A measuring resistor in the live pole needs a conductor at each end, leading to the wire clamp: two per meter, 400,000 a year.

Measure y from the resistor's middle along the pole, and x from the pole's axis, in mm. The resistor is a strip 10 wide and 2.5 thick with a square end at y=7.5, to be joined there by electron beam. The clamp is centred on y=31.8, 9 long, with 7.2 of width inside; its screw has a 4 mm point and presses with 2.5 kN.

Between them stands a plastic wall, its near face at y=25.5, with a slot 7.3 wide. A 100 N pull on the wire must be taken by this wall.

Up to two thin wires are soldered on: one senses voltage as close to the resistor as possible, the other, on the supply side only, feeds the electronics. An insulating wall stands at x=9.8 on that side. Current is 60 A continuously, 0.26 mΩ in the resistor, air up to 55 °C. Each meter is calibrated.

Copper ETP carries 60 A with little heat and welds to the resistor strip. The part is stamped from 2.5 mm strip, the resistor's thickness, so the joint is flush. Its square edge is the weld face; the copper is tinned for soldering and for the wire contact.

It is 10 wide (2.4 A/mm²) and narrows at y = 25.2 to a tongue of 6.8 (3.5 A/mm²), which enters the slot and the clamp. The shoulders catch behind the wall under a pull. The tongue ends at y = 35.5, past the screw's point.

Two pierced tags, 6 wide, stand out 4 on one side and end 0.8 from the insulating wall. The sensing tag begins right at the weld. Its hole is still 3 mm away, and over both ends that much copper adds up to 1.6 % to the reading. Calibration removes this; its drift with temperature is to be tested.

CAD program (CadQuery, mm):

```python
"""Shunt end."""

import cadquery as cq

BAR_T = 2.5
BAR_W = 10
TONGUE_W = 6.8
BAR_SHOULDER, BAR_END = 25.2, 35.5
SHUNT_L = 15  # 0.26 milliohm of manganin
TAG_W, TAG_L, TAG_HOLE, FEED_Y = 6, 4, 2, 19.5  # pierced solder tags
SENSE_Y = (SHUNT_L + TAG_W) / 2
TAG_OUT = (BAR_W + TAG_HOLE) / 2


def bar_half(tags):
    """Corners and radii of a bar's half, round its tongue; solder tags stand on its +x edge."""
    x, tongue, r = BAR_W / 2, TONGUE_W / 2, 0.6
    lugs = [(x + out, y + side * TAG_W / 2, 1.2) for y in tags for out, side in ((0, -1), (TAG_L, -1), (TAG_L, 1), (0, 1))]
    right = [(x, BAR_SHOULDER, r), (tongue, BAR_SHOULDER, r), (tongue, BAR_END, 1.2)]
    return [*lugs, *right, *[(-u, v, r) for u, v, r in reversed(right)]]


SHUNT_TAGS = (SENSE_Y, FEED_Y)
SHUNT_END = [(BAR_W / 2 + TAG_L, SHUNT_L / 2, 0), *bar_half(SHUNT_TAGS)[2:], (-BAR_W / 2, SHUNT_L / 2, 0)]  # the sense tag begins at the weld

blank = (
    cq.Workplane("XY")
    .polyline([c[:2] for c in SHUNT_END])
    .close()
    .pushPoints([(TAG_OUT, y) for y in SHUNT_TAGS])
    .circle(TAG_HOLE / 2)
    .extrude(BAR_T / 2, both=True)
)

for radius in (0.6, 1.2):
    corners = [(x, y) for x, y, r in SHUNT_END if r == radius]
    blank = (
        blank.edges("|Z")
        .filter(lambda e: (round(e.Center().x, 3), round(e.Center().y, 3)) in corners)
        .fillet(radius)
    )

result = blank
```
